- A platform for a drone's flight electronics, directly above its power board, which carries 85 A and up to 350 A for seconds.
- Datum: centre of the board's top face.
- Supports: four M3 posts, 25 mm high, at ±44 mm lengthwise and ±36 mm across. Posts for an upper plate screw into them from above, with 6 mm studs.
- On top, stuck with foam tape: controller 46 × 72 mm, 87 g, in the middle; modules 25 × 44 and 24 × 46 mm, 54 g together, at its ends. The row is 98.5 mm long.
- Plugs rise from the board beyond 46 mm each side of the centreline.
- Battery leads pass below, within 17 mm of the board.
- The controller's gyros want a stiff base. Drips must not reach the board's middle.
- 3,000 a year.

A platform over hundreds of amps must not conduct or feed a flame, which rules out sheet metal and plain ABS. PC-ABS in a V0 grade meets both, and moulding adds the ribs that a cut plate would lack.

The deck is 104 × 88 mm. The length takes the row of modules, and the width stays inside the plugs. Its plate is 2 mm thick, stiffened by a 7 mm skirt and three 1.4 mm ribs underneath. The load is only 0.141 × 9.81 × 3 = 4 N in a 3 g landing, so the ribs are there for the gyros, not for strength.

The skirt also leads drips past the board's middle. It ends 18 mm above the board, just clear of the battery leads. The top is left flat for the tape, and the mould is fed at the skirt's edge to keep it so. The four 3.4 mm holes let the upper posts' studs clamp the plate.

The part in CadQuery (millimetres):

```python
"""Deck. A skirted cover over the distribution board, on which the avionics are stuck.

z = 0 is the underside of the plate, 25 mm above the board's top face."""

import cadquery as cq

ROOT_R = 0.8
M3_CLEAR = 3.4
BOARD_L = 102
POSTS = [(x, y) for x in (-44, 44) for y in (-36, 36)]
DECK_W = 88
DECK_T = 2
DECK_SKIRT = 7


def pad(w, h, r, z0, z1):
    """A w x h outline with corners of radius r, extruded from z0 up to z1 with 1 degree of draft."""
    outline = cq.Sketch().rect(w, h).vertices().fillet(r)
    return cq.Workplane("XY", origin=(0, 0, z0)).placeSketch(outline).extrude(z1 - z0, taper=1)


def inside_corner(edge):
    """Whether two faces meet in a hollow angle: under the plate, up the ribs' sides, or at the ribs' feet on the skirt."""
    z = edge.Center().z
    return abs(z) < 0.01 or abs(z + 2.5) < 0.01 or (abs(z + 5) < 0.01 and edge.Length() < 1.4)


deck = pad(BOARD_L + 2, DECK_W, 7, -DECK_SKIRT, DECK_T).faces(">Z").edges().fillet(2.5)
deck = deck.cut(pad(BOARD_L - 2, DECK_W - 2 * DECK_T, 5, -DECK_SKIRT, 0))

# The ribs start inside the plate and narrow downward to z = -5
below = cq.Plane(origin=(0, 0, 0.5), xDir=(1, 0, 0), normal=(0, 0, -1))
cross_ribs = cq.Workplane(below).pushPoints([(-24, 0), (24, 0)]).rect(1.4, DECK_W - 3).extrude(5.5, taper=1)
long_rib = cq.Workplane(below).rect(BOARD_L - 1, 1.4).extrude(5.5, taper=1)
deck = deck.union(cross_ribs.union(long_rib))

deck = deck.edges().filter(inside_corner).fillet(ROOT_R)
deck = deck.faces(">Z").workplane(origin=(0, 0, DECK_T)).pushPoints(POSTS).hole(M3_CLEAR)

result = deck
```
